The rating and terminal markings of a rectifier module go on this part, which sits on a painted long side of the aluminium housing, centred lengthwise and 12.5 mm above the mounting face. That side has about 98 × 29 mm of flat surface and leans inward by 1° toward the mounting face, so that 22 mm up it lies 0.14 mm inside the module's 60 mm width, which the part may not exceed. It must stay on and readable from −40 to 125 °C in a fan-cooled cabinet, on 50,000 modules a year.

Polyester film with its own adhesive suits the temperature range and needs no fixing holes in a thin wall. It is 0.1 mm thick, so even its upper edge, 22 mm up, stays inside the module's width.

The size is 52 × 19 mm, which keeps it on the flat of the wall and clear of the rounded edges. Its corners are rounded to 1.5 mm, because a square corner is where a film starts to lift. A steel-rule die cuts that outline in one stroke and is cheap to replace if the format changes.

CAD program (build123d, mm):

```python
"""Label."""

from build123d import *

LABEL_L = 52
LABEL_W = 19
LABEL_T = 0.1
LABEL_R = 1.5

with BuildPart() as label:
    with BuildSketch():
        RectangleRounded(LABEL_L, LABEL_W, LABEL_R)
    extrude(amount=LABEL_T)

result = label.part
```
